This tray carries the pneumatics of a hand-guided vacuum lifter and holds its hood. x is right and y back from the axis of a 31.75 mm square post; z is up from the tray's underside.

- Four M5-tapped standoffs at (±113.5, ±20).
- Lowered over the post, a 19 mm square port reaching x = 39.9, and a 25.4 mm arm running forward.
- Rear face at y = 44, M4 screws: ejector group, 0.9 kg, x -21 and 80, z 10 and 26; manifold x -44.5 and -88.5, z 53; hose block x 35 and 91, z 79.
- Vacuum switch on the floor: M3, x -122 and -62, y -47.
- Hood's inside: x ±138.5, y -62.5, z 91.5. Its M3 screws: front x ±38 and ±111, z 7; sides y 33, z 70.
- Damp workshops; 150 a year.

Everything hangs on a floor and a rear wall, so one bent sheet does it: 1.9 mm 304, laser cut, with bends of the same radius. It needs no paint in damp air.

A 14 mm lip along the front and two tabs, 24 mm high, folded forward from the rear wall meet the hood's inside where its screws arrive. Slots 2 mm wide free the tabs' bends. An M3 thread in 1.9 mm sheet would have fewer than four turns, so I leave 4.2 mm holes for eight clinch nuts, of the hardened stainless kind made for stainless sheet: ordinary ones don't bite into 304. The lip's four holes end only 1.1 mm from its bend, which would pull them oval if they were laser cut to size. So I have them cut 3 mm wide, and drilled to 4.2 mm after bending, which takes 0.6 mm off all round and the oval with it. The model shows the finished tray; the flat pattern for the laser gets the 3 mm holes.

The tray must come down over a post with an arm in front. The floor therefore has a slot 33.75 mm wide, 1 mm clear of the post on each side and open to the front, which parts the lip in two. A side notch passes the port with the same clearance.

The model, in FreeCAD:

```python
"""Chassis. Floor, front lip, rear wall and two tabs for the hood's sides; a slot passes post, port bush and arm.
The tray's underside lies at z = 95 here, so heights are 95 more than in the brief."""

import FreeCAD as App
import Part
from FreeCAD import Vector
from math import sqrt

X, Y, Z = Vector(1, 0, 0), Vector(0, 1, 0), Vector(0, 0, 1)
CLEAR = {"M4": 4.5, "M5": 5.5}
SKIN = 1.52
SHEET = 1.9
TUBE = 31.75
TUBE_CORNER = 3
CUP_X = 113.5
PORT_BUSH_W = 19.05
PORT_BUSH_LENGTH = 24
STANDOFF_Y = 20
BOX_W = 280
BOX_FRONT = -64
BOX_REAR = 44
BOX_TOP = 188
CHASSIS_Z = 95
ROOF = BOX_TOP - SKIN
FLOOR = CHASSIS_Z + SHEET
RELIEF = 2
HOOD_SCREW_X, HOOD_SCREW_Z = (-111, -38, 38, 111), 102
CLINCH_HOLE = 4.2
SIDE_SCREW_Y, SIDE_SCREW_Z = 33, 165
LIP_H, TAB_LENGTH, TAB_H = 14, 18, 24
POST_GAP = 1
BLOCK_SCREW_X = (35, 91)
BLOCK_SCREW_Z = 174
MANIFOLD_SCREWS = [(-44.5, 148), (-88.5, 148)]
LOGIC_SCREW = 30
SWITCH_AT = (-92, -47)
EJECTOR_SCREWS = [(x, z) for x in (-21, 80) for z in (105, 121)]


def drill(at, along, d):
    """A cutter for a hole through the sheet, from a point on its face."""
    return Part.makeCylinder(d / 2, 3 * SHEET, at - along * SHEET, along)


def rounded(corners):
    """A face of corners (point, radius); those with a radius are square."""
    runs = []
    for k, (p, radius) in enumerate(corners):
        if radius:
            a = (corners[k - 1][0] - p).normalize()
            b = (corners[(k + 1) % len(corners)][0] - p).normalize()
            middle = p + (a + b) * (radius * (1 - sqrt(0.5)))
            runs.append([p + a * radius, middle, p + b * radius])
        else:
            runs.append([p])
    edges = []
    for k, run in enumerate(runs):
        edges.append(Part.LineSegment(runs[k - 1][-1], run[0]).toShape())
        if len(run) == 3:
            edges.append(Part.Arc(*run).toShape())
    return Part.Face(Part.Wire(edges))


def folded(points, t, axis):
    """The section of a sheet whose outside runs anticlockwise about axis through points, bent to a radius of t."""
    inward = [axis.cross(b - a).normalize() for a, b in zip(points, points[1:])]
    inside = [p + (m + n) * (t / (1 + m.dot(n))) for p, m, n in zip(points, inward[:1] + inward, inward + inward[-1:])]
    side = lambda line, radius: [(p, radius if 0 < k < len(line) - 1 else 0) for k, p in enumerate(line)]
    return rounded(side(points, 2 * t) + side(inside, t)[::-1])


INNER_X, LIP_Y = BOX_W / 2 - SKIN, BOX_FRONT + SKIN
SLOT_X = TUBE / 2 + POST_GAP
STANDOFFS = [(x, y) for x in (-CUP_X, CUP_X) for y in (-STANDOFF_Y, STANDOFF_Y)]
LOGIC_SCREWS = [(SWITCH_AT[0] + side * LOGIC_SCREW, SWITCH_AT[1]) for side in (-1, 1)]
BUSH_NOTCH = (SLOT_X + PORT_BUSH_LENGTH, PORT_BUSH_W + 2 * POST_GAP)
REAR_HOLES = [*EJECTOR_SCREWS, *MANIFOLD_SCREWS, *[(x, BLOCK_SCREW_Z) for x in BLOCK_SCREW_X]]
CHASSIS_BORES = [  # for clinch nuts, from the side that the screws come from
    *[(Vector(x, LIP_Y, HOOD_SCREW_Z), Y) for x in HOOD_SCREW_X],  # laser cut 3 wide, drilled to size after bending
    *[(Vector(side * INNER_X, SIDE_SCREW_Y, SIDE_SCREW_Z), X * -side) for side in (-1, 1)],
    *[(Vector(x, y, FLOOR), Z * -1) for x, y in LOGIC_SCREWS],
]

half = INNER_X - 2 * SHEET
tray = [(LIP_Y, CHASSIS_Z + LIP_H), (LIP_Y, CHASSIS_Z), (BOX_REAR, CHASSIS_Z), (BOX_REAR, ROOF)]
tray = folded([Vector(-half, y, z) for y, z in tray], SHEET, X).extrude(X * (2 * half))
tabs = [(INNER_X, BOX_REAR - TAB_LENGTH), (INNER_X, BOX_REAR), (-INNER_X, BOX_REAR), (-INNER_X, BOX_REAR - TAB_LENGTH)]
tabs = folded([Vector(x, y, SIDE_SCREW_Z - TAB_H / 2) for x, y in tabs], SHEET, Z).extrude(Z * TAB_H)
chassis = tray.fuse(tabs).removeSplitter()

# bend reliefs above and below the tabs, open to the ends of the rear wall
cutters = []
relief_y = BOX_REAR - 2 * SHEET
for end in (-1, 1):
    for side in (-1, 1):
        z = SIDE_SCREW_Z + side * (TAB_H + RELIEF) / 2
        relief = Part.makeBox(RELIEF, 3 * SHEET, RELIEF, Vector(end * half - RELIEF / 2, relief_y, z - RELIEF / 2))
        tip = Part.makeCylinder(RELIEF / 2, 3 * SHEET, Vector(end * (half - RELIEF / 2), relief_y, z), Y)
        cutters.append(relief.fuse(tip))
cutters += [drill(Vector(x, BOX_REAR, z), Y * -1, CLEAR["M4"]) for x, z in REAR_HOLES]

# slot for the post, open through the lip, with a notch for the port bush
slot_z = CHASSIS_Z - SHEET
slot = rounded([
    (Vector(-SLOT_X, BOX_FRONT, slot_z), 0),
    (Vector(SLOT_X, BOX_FRONT, slot_z), 0),
    (Vector(SLOT_X, SLOT_X, slot_z), TUBE_CORNER),
    (Vector(-SLOT_X, SLOT_X, slot_z), TUBE_CORNER),
])
notch = rounded([
    (Vector(0, -BUSH_NOTCH[1] / 2, slot_z), 0),
    (Vector(BUSH_NOTCH[0], -BUSH_NOTCH[1] / 2, slot_z), POST_GAP),
    (Vector(BUSH_NOTCH[0], BUSH_NOTCH[1] / 2, slot_z), POST_GAP),
    (Vector(0, BUSH_NOTCH[1] / 2, slot_z), 0),
])
up = Z * (LIP_H + 2 * SHEET)
cutters.append(slot.extrude(up).fuse(notch.extrude(up)).removeSplitter())
cutters += [drill(Vector(x, y, FLOOR), Z * -1, CLEAR["M5"]) for x, y in STANDOFFS]
cutters += [drill(at, along, CLINCH_HOLE) for at, along in CHASSIS_BORES]

for cutter in cutters:
    chassis = chassis.cut(cutter)

result = chassis.removeSplitter()
Part.show(result)
```
